A rectangular steel slide pushes out of the frame of a lathe steady rest into chips and coolant, and is drawn back again. This seal wipes it clean where it enters the frame.

- Slide: 210 mm high and 179.92 mm thick, ground, with 285 mm of travel. Fully drawn back, its front stands 6 mm outside the frame's face. A roller's 60 mm axle crosses it 69 mm behind the front; the axle's ends lie 0.46 mm below the slide's two sides and pass the seal as it travels. Round each end runs a bevel, 1.5 mm wide and 4 mm deep at one, 1 by 1 mm at the other, which also holds a plug with a 4 mm hexagon socket.
- The seal lies on that flat face, under a 3 mm steel clamping frame whose opening leaves 2 mm round the slide. The mouth in the face behind the seal is 180 mm wide but 228.6 mm high, and in its middle, above and below, a pocket 60 mm wide reaches 129.5 mm from the slide's centre.
- M6 screws, from the slide's centre: 122 mm up and down by 45 mm to each side, and 57 mm up and down by 104 mm to each side; eight in all.
- Room on the face: about 270 by 235 mm.
- It must stand cutting oil and sharp chips, and be cheap to replace.
- Ten a year.

Sharp chips cut soft rubber quickly, so I take polyurethane. A flat ring can be laser-cut from 2 mm sheet, and ten a year would never pay for a moulded profile.

The opening is 209.2 by 178.6 mm. It is smaller than the slide by 0.4 mm a side in height and 0.66 mm in thickness, so the edge grips the slide's ground faces all round. The grip in thickness is the larger because of the axle's sunken ends: with 0.36 mm the edge would miss them by 0.1 mm, and fine chips could ride in on them. With 0.66 mm it presses 0.2 mm onto them. It still can't reach into the bevels round those ends or into the plug's socket, and chips can ride in there too. I therefore ask the slide's designer to have these filled with epoxy putty, level with the axle's ends, before the slide goes into the frame. Only the innermost 2.4 mm is free of the clamping frame, 2.7 mm at the slide's two sides: enough to bend with the slide on its way out, too little to fold over. On the way back the clamping frame doesn't hold it, and above and below the slide the face alone would back the ring only from 9.7 mm behind its edge, at the pockets from 24.9 mm. There the slide could drag the lip inward and let chips under it. I therefore ask the clamping frame's designer for a backing frame of 1 mm steel sheet, to lie between ring and face, with the outline, holes and opening of the clamping frame. It backs the ring to within the same 2.4 and 2.7 mm of its edge.

Outside, the ring measures 262 by 228 mm and takes the eight screws in 6.6 mm holes. Together with the 3 mm clamping frame and the 1 mm backing frame it stands 6 mm off the face, and the lip itself ends 3 mm off the face. The slide's front is 6 mm out when fully drawn back, so the lip stays on the slide at both ends of travel and never has to find its way back on.

CAD program (build123d, mm):

```python
"""Slide lip.

The origin is on the slide's centre line. X runs up the slide's height and Z out of the frame; Z = 0 is the side under the clamping frame.
"""

from build123d import *

Z = Vector(0, 0, 1)
SIDES = (1, -1)
HANG = (Align.CENTER, Align.CENTER, Align.MAX)
GAP = 180
SLIDE_H = 210
FRAME_W = 228
FRAME_H = 262
FRAME_T = 3
SLIDE_LIP_T = 2
SLIDE_LIP_GRIP = 0.4
SLIDE_LIP_SIDE_GRIP = 0.7  # reaches the axle's sunken ends


def holes(at, along, d, depth, **more):
    """A row of like holes."""
    return dict(holes=[Vector(p) for p in at], along=along.normalized(), d=d, depth=depth, **more)


def pairs(points, z):
    return [(x, s * y, z) for x, y, *_ in points for s in SIDES]


def mouths(row, down=0):
    return [Plane(p + row["along"] * down, z_dir=-row["along"]).location for p in row["holes"]]


def drill(*rows):
    tools = []
    for row in rows:
        steps = [(row["d"], row["depth"]), (row.get("tap"), row.get("tap_depth")), row.get("counterbore", (None, None))]
        with Locations(*mouths(row, -1)):
            tools += [Cylinder(d / 2, depth + 1, align=HANG, mode=Mode.PRIVATE) for d, depth in steps if d]
        if "countersink" in row:
            with Locations(*mouths(row)):
                tools.append(Cone(0, row["countersink"] / 2, row["countersink"] / 2, align=HANG, mode=Mode.PRIVATE))
    add(tools, mode=Mode.SUBTRACT)


FRAME_HOLES = holes(pairs([(122, 45), (57, 104), (-57, 104), (-122, 45)], FRAME_T), -Z, 6.6, FRAME_T + SLIDE_LIP_T)
gap = -SLIDE_LIP_GRIP
thickness = -SLIDE_LIP_T

with BuildPart() as frame:
    with BuildSketch():
        RectangleRounded(FRAME_H, FRAME_W, 2)
        Rectangle(SLIDE_H + 2 * gap, GAP - 2 * SLIDE_LIP_SIDE_GRIP, mode=Mode.SUBTRACT)
    extrude(amount=thickness)
    drill(FRAME_HOLES)

result = frame.part
```
